A surgical robot arm needs the housing that links its shoulder and elbow, two parallel axes 195 mm apart. Heights count from the seam plane below, where the next links turn, 66 mm across at the shoulder and 64 mm at the elbow. At each axis sit a crossed roller bearing 30 x 55 x 10 at 3 to 13 mm, held by twelve M2 screws on 60 mm from below, and a reducer ring 60 mm across with six M3 screws on 54 mm, seated at 38.4 mm; the greased space between needs a filling port. In that space an encoder reader 8 mm wide stands at 19 mm on one M2 screw, 26 mm from the axis and, seen from above, 120° anticlockwise from the line to the other axis. At each joint an M3 screw in the top face holds the earth wire's tag. Two motors, 40 mm across and 61 mm long, hang from plates whose undersides lie at 38.5 mm, each 75.7 mm from its own joint toward the other, with M3 screws 24 mm to each side. A lid closes the top and a box the motors' lower ends. Each joint peaks at 20 N m, and bending reaches 23 N m. Five are made a year.

Both bearing seats must stay parallel, so they belong in one piece. I mill it from 6061-T6 as a long slot shape, 66 mm wide and 45 mm high, with the two bearing seats bored from below in one clamping.

Between the joints it is hollow, with 3.2 mm side walls. These two walls alone have a section modulus of 2 x 3.2 x 45² / 6 = 2,160 mm³, so 23 N m gives 11 MPa. The floor can therefore be cut away for the motors.

The motors stand 43.5 mm apart, 3.5 mm from case to case. A post is left on each side of each motor, 0.6 mm clear of it, to carry the plate's screws. Lid and box screw into lugs outside the walls, fourteen above and four below, which run out at 30° into the side. An M3 port in each end leads to the grease space, between bearing and reducer ring.

The model, in CadQuery:

```python
"""Upper arm. x runs from the shoulder's axis to the elbow's, and z = 0 lies 1 mm above the seam plane."""

import math
import cadquery as cq

UPPER_ARM = 195  # axis 2 to axis 3
GAP = 0.5  # between two links
WALL = 2.5
LEAD_IN = 0.3
POCKET_R = 7  # corners of deep pockets
COVER_SCREW = 2.5
COVER_THREAD = 6.5  # how far down the lid's lugs stand full, round holes 6 deep
LUG_R, LUG_BLEND, WEDGE_ANGLE = 3, 2.5, 30
LUG_SUNK, LUG_PROUD = 0.5, 2.4  # how far a lug's screw stands outside the wall


class LARGE:
    ring_t, ring_pcd, ring_screws = 3, 60, 12
    bearing, bearing_z, shoulder_to, cup_room = (30, 55, 10), (3,), 19, 48
    spline_d, spline_pcd, spline_screw, spline_z = 60, 54, 3, 38.4
    teeth, belt_z = (40, 20), 54.75
    motor_d, belt_over_plate = 40, 13.25
    plate_screw, plate_span = 3, 48


READER_SLOT, READER_END, READER_SCREW_R, READER_ANGLE = 12, 29.5, 26, 120  # the reader's pocket, which the circular spline covers
PLATE_T = 3.04
BELT_PITCH = 2
BELT_TEETH = 106  # shoulder and elbow alike
SPOT_D, SPOT_DEPTH, BOND_THREAD = 6.5, 0.2, 8  # the bonding points' spot faces, which are masked and stay bare
PADDLE_TOP = -1.5
ARM_R = 33
ARM_BOTTOM = 2
ARM_SEAM = 47
ARM_WALL = 3.2
ARM_LUG_PITCH = 48
ARM_LUG_ANGLE = 62
GREASE_Z = 20


class ARM_LINE:  # the fine line round the housing
    z, width, depth = 23.5, 0.5, 0.25


BELLY_LENGTH = 91
BELLY_LUG_SPAN = 57
ARM_MIDDLE = UPPER_ARM / 2


def polar(radius, angle, centre=(0, 0)):
    return centre[0] + radius * math.cos(math.radians(angle)), centre[1] + radius * math.sin(math.radians(angle))


def bolt_circle(diameter, count, start=0):
    return [polar(diameter / 2, start + 360 * k / count) for k in range(count)]


def oblong(u0, u1, v0, v1, radius, start, end):
    return (
        cq.Workplane("XY", origin=((u0 + u1) / 2, (v0 + v1) / 2, start))
        .rect(u1 - u0, v1 - v0)
        .extrude(end - start)
        .edges("|Z")
        .fillet(radius)
    )


def holes(diameter, points, start, end):
    return cq.Workplane("XY", origin=(0, 0, start)).pushPoints(points).circle(diameter / 2).extrude(end - start)


def arm_prism(start, end, inset=0):
    width = 2 * (ARM_R - inset)
    return cq.Workplane("XY", origin=(ARM_MIDDLE, 0, start)).slot2D(UPPER_ARM + width, width).extrude(end - start)


def centres_of(lugs):
    return [centre for centre, _ in lugs]


def lugged(lugs, start, end, proud=False):
    """The arm's outline with screw lugs blended into it; each lug has its centre and outward angle, and proud lugs stand on a neck."""
    body = arm_prism(start, end)
    for centre, angle in lugs:
        inward = cq.Workplane("XY", origin=(*centre, start)).transformed(rotate=(0, 0, angle + 180))
        if proud:
            lug = inward.center(LUG_R, 0).slot2D(4 * LUG_R, 2 * LUG_R)
        else:
            lug = inward.circle(LUG_R)
        body = body.union(lug.extrude(end - start))

    def is_root(edge):
        x, y, _ = edge.Center().toTuple()
        from_wall = math.dist((x, y), (min(max(x, 0), UPPER_ARM), 0)) - ARM_R
        return abs(from_wall) < 1e-4 and min(math.dist((x, y), c) for c in centres_of(lugs)) < 1.5 * LUG_R

    return body.edges("|Z").filter(is_root).fillet(LUG_BLEND - 0.5 * proud)


def wedge_lugs(lugs, face, length, height, proud=False):
    """Lugs that stand full for length from face, then run out into the wall."""
    way, run = math.copysign(1, length), height / math.tan(math.radians(WEDGE_ANGLE))
    tip = face + length + way * run
    wide = 2 * (ARM_R + height)
    wedge = (
        cq.Workplane("XY", origin=(ARM_MIDDLE, 0, face + length))
        .slot2D(UPPER_ARM + wide, wide)
        .workplane(offset=way * run)
        .slot2D(UPPER_ARM + 2 * ARM_R, 2 * ARM_R)
        .loft(ruled=True)
    )
    room = arm_prism(face, face + length, -height).union(wedge)
    return lugged(lugs, face, tip, proud).intersect(room)


def belt_centres(joint, teeth):
    """The distance between the pulleys at which a belt of so many teeth lies taut."""
    r1, r2 = (n * BELT_PITCH / (2 * math.pi) for n in joint.teeth)
    distance = teeth * BELT_PITCH / 3
    for _ in range(30):
        a = math.asin((r1 - r2) / distance)
        distance = (teeth * BELT_PITCH - r1 * (math.pi + 2 * a) - r2 * (math.pi - 2 * a)) / (2 * math.cos(a))
    return distance


CENTRES = belt_centres(LARGE, BELT_TEETH)
ARM_SEAM_Z = PADDLE_TOP + GAP
BOND_IN_ARM = (28, 21)  # from the joint's axis
RING_SCREWS = bolt_circle(LARGE.ring_pcd, LARGE.ring_screws, 180 / LARGE.ring_screws)
SPLINE_SCREWS = bolt_circle(LARGE.spline_pcd, 6, 30)


def large_seats():
    """The bearing seat, the room for the cup, the circular spline's seat, the reader's pocket and their tapped holes."""
    j, seat, base = LARGE, LARGE.bearing[1], ARM_SEAM_Z
    bearing_top = j.bearing_z[-1] + j.bearing[2]
    top = ARM_SEAM - base
    profile = [
        (0, j.ring_t),
        (seat + 2 * LEAD_IN, j.ring_t),
        (seat, j.ring_t + LEAD_IN),
        (seat, bearing_top),
        (j.cup_room, bearing_top),
        (j.cup_room, j.spline_z),
        (j.spline_d, j.spline_z),
        (j.spline_d, top - LEAD_IN),
        (j.spline_d + 2 * LEAD_IN, top),
        (0, top),
    ]
    return [
        cq.Workplane("XZ", origin=(0, 0, base))
        .polyline([(d / 2, z) for d, z in profile])
        .close()
        .revolve(360, (0, 0), (0, 1)),
        holes(2, RING_SCREWS, base + j.ring_t, base + j.ring_t + 7),
        holes(j.spline_screw, SPLINE_SCREWS, base + j.spline_z - 9, base + j.spline_z),
        oblong(15, READER_END, -READER_SLOT / 2, READER_SLOT / 2, 4, base + j.shoulder_to, base + j.spline_z)
        .rotate((0, 0, 0), (0, 0, 1), READER_ANGLE),
        # right through, deburred, and closed by the bearing's outer race
        holes(2, [polar(READER_SCREW_R, READER_ANGLE)], base + bearing_top, base + j.shoulder_to),
    ]


def bonding_point():
    spot = [(BOND_IN_ARM[0], -BOND_IN_ARM[1])]
    return [
        holes(SPOT_D, spot, ARM_SEAM - SPOT_DEPTH, ARM_SEAM),
        holes(3, spot, ARM_SEAM - BOND_THREAD, ARM_SEAM),
    ]


# each lug's centre and outward angle
ARM_LUGS = [
    ((ARM_MIDDLE + (k - 1.5) * ARM_LUG_PITCH, side * (ARM_R + LUG_SUNK)), side * 90) for k in range(4) for side in (1, -1)
] + [
    (polar(ARM_R + LUG_SUNK, out + a, (x, 0)), out + a)
    for x, out in ((0, 180), (UPPER_ARM, 0))
    for a in (-ARM_LUG_ANGLE, 0, ARM_LUG_ANGLE)
]
BELLY_LUGS = [
    ((ARM_MIDDLE + end * BELLY_LUG_SPAN / 2, side * (ARM_R + LUG_PROUD)), side * 90) for end in (-1, 1) for side in (-1, 1)
]

inside = ARM_R - ARM_WALL
ledge = ARM_SEAM_Z + LARGE.belt_z - (LARGE.belt_over_plate + PLATE_T)
motors = (CENTRES, UPPER_ARM - CENTRES)
motor_room = LARGE.motor_d / 2 + 0.6

arm = (
    arm_prism(ARM_BOTTOM, ARM_SEAM)
    .union(wedge_lugs(ARM_LUGS, ARM_SEAM, -COVER_THREAD, LUG_SUNK + LUG_R + 0.1))
    .union(wedge_lugs(BELLY_LUGS, ARM_BOTTOM, 7.5, LUG_PROUD + LUG_R + 0.2, proud=True))
)
arm = arm.cut(oblong(ARM_R, UPPER_ARM - ARM_R, -inside, inside, POCKET_R, ledge, ARM_SEAM))

# leaves a post on each side of each motor
well = oblong(ARM_R, UPPER_ARM - ARM_R, -motor_room, motor_room, POCKET_R, ARM_BOTTOM + 3, ledge)
for x0, x1 in ((ARM_R, motors[0] - 5), (motors[0] + 5, motors[1] - 5), (motors[1] + 5, UPPER_ARM - ARM_R)):
    well = well.union(oblong(x0, x1, -inside, inside, POCKET_R, ARM_BOTTOM + 3, ledge))
arm = arm.cut(well)

half_window = BELLY_LENGTH / 2 - WALL
window = oblong(
    ARM_MIDDLE - half_window, ARM_MIDDLE + half_window, -motor_room, motor_room, POCKET_R, ARM_BOTTOM, ARM_BOTTOM + 3
).union(oblong(motors[0] + 5, motors[1] - 5, -inside, inside, POCKET_R, ARM_BOTTOM, ARM_BOTTOM + 3))
arm = arm.cut(window)

# the elbow's end is the shoulder's, turned half round the arm's middle
plate_screws = [(CENTRES, side * LARGE.plate_span / 2) for side in (1, -1)]
joint = large_seats() + [holes(LARGE.plate_screw, plate_screws, ledge - 8, ledge)] + bonding_point()
for angle in (0, 180):
    for tool in joint:
        arm = arm.cut(tool.rotate((ARM_MIDDLE, 0, 0), (ARM_MIDDLE, 0, 1), angle))

arm = arm.cut(holes(COVER_SCREW, centres_of(ARM_LUGS), ARM_SEAM - 6, ARM_SEAM))
arm = arm.cut(holes(COVER_SCREW, centres_of(BELLY_LUGS), ARM_BOTTOM, ARM_BOTTOM + 7))

line_top = ARM_LINE.z + ARM_LINE.width
arm = arm.cut(arm_prism(ARM_LINE.z, line_top).cut(arm_prism(ARM_LINE.z, line_top, ARM_LINE.depth)))

for x0, x1 in ((-ARM_R, -20), (UPPER_ARM + 20, UPPER_ARM + ARM_R)):  # grease ports
    arm = arm.cut(cq.Workplane("YZ", origin=(x0, 0, GREASE_Z)).circle(3 / 2).extrude(x1 - x0))

result = arm
```
